Background: the drive box of an automated carrier has two upright side plates. One of these parts closes it at the front and one at the back, and keeps the sides square while the two tyres push opposite ways with up to 385 N each.

Requirements, with heights from the floor and widths from the box's middle:
- The side plates' inner faces are 152 apart. M5 screws come through them at heights of 37 and 93, and reach 10 in.
- The box's floor plate has its top at 25.
- The front one also carries a tape sensor on its outer face, by two M4 screws at ±45 and a height of 57, which reach 8.5 in.
- Inside, a gearmotor lies 8 from the inner face.
- Both ends should be the same part, so 400 a year.

The screws from the sides run into the part's edge, and that sets its thickness. In 10 mm plate an M5 thread has 2.5 mm of steel on each side. S235 is enough, zinc plated so that the threads stay free of paint.

The blank is laser-cut and its ends are then milled, because the length of 152 helps to set how far apart and how parallel the side plates stand. It is 80 high, from the floor plate up to 105. The M5 threads are 12 deep, for 10 of screw.

A window of 66 x 50 with 10 mm corners takes out 0.25 kg. It leaves bars 15 high above and below and 43 wide at each side, where the threads are. The M4 holes for the sensor lie 12 mm outside the window. The rear one has them too and doesn't use them, which costs less than a second part number.

CAD program (FreeCAD, mm):

```python
"""Box end, drawn lying flat: x runs across from the box's middle, y up from the floor, and z = 0 is the outer face."""

import math
import FreeCAD as App
import Part
from FreeCAD import Vector

skirt_z = 25  # top of the box's floor plate
box_x = 76
end_t = 10
end_top = 105
end_screw_zs = (37, 93)
sensor_screw_x = 45
sensor_screw_z = 57
DOWN = Vector(0, 0, -1)
SIDES = (1, -1)
PITCH = {3: 0.5, 4: 0.7, 5: 0.8, 6: 1, 8: 1.25, 10: 1.5, 12: 1.75, 16: 2}


def tan(a):
    return math.tan(math.radians(a))


def holes(points, way, d, depth):
    """Holes from points on a face that looks that way."""
    return [Part.makeCylinder(d / 2, depth, p, -way) for p in points]


def blind_holes(points, way, d, depth, core, core_depth):
    """Tapped or reamed to depth, in a deeper drilled hole."""
    tips = [Part.makeCone(core / 2, 0, core / 2 / tan(59), p - way * core_depth, -way) for p in points]
    return holes(points, way, d, depth) + holes(points, way, core, core_depth) + tips


def tapped(points, way, d, depth):
    return blind_holes(points, way, d, depth, d - PITCH[d], depth + 3 * PITCH[d])


def block(size, at=Vector(0, 0, 0), r=0):
    """A block standing on at, with round upright edges."""
    box = Part.makeBox(*size, at - Vector(size[0] / 2, size[1] / 2, 0))
    if r:
        upright = [e for e in box.Edges if abs(e.Vertexes[0].Z - e.Vertexes[1].Z) > 1e-6]
        box = box.makeFillet(r, upright)
    return box


middle = Vector(0, (end_top + skirt_z) / 2, 0)
end = block((2 * box_x, end_top - skirt_z, end_t), middle)
end = end.cut(block((2 * sensor_screw_x - 24, end_top - skirt_z - 30, end_t), middle, 10))
cutters = holes([Vector(s * sensor_screw_x, sensor_screw_z, 0) for s in SIDES], DOWN, 4, end_t)
for s in SIDES:
    cutters += tapped([Vector(s * box_x, z, end_t / 2) for z in end_screw_zs], Vector(s, 0, 0), 5, 12)
for cutter in cutters:
    end = end.cut(cutter)

result = end.removeSplitter()
Part.show(result)
```
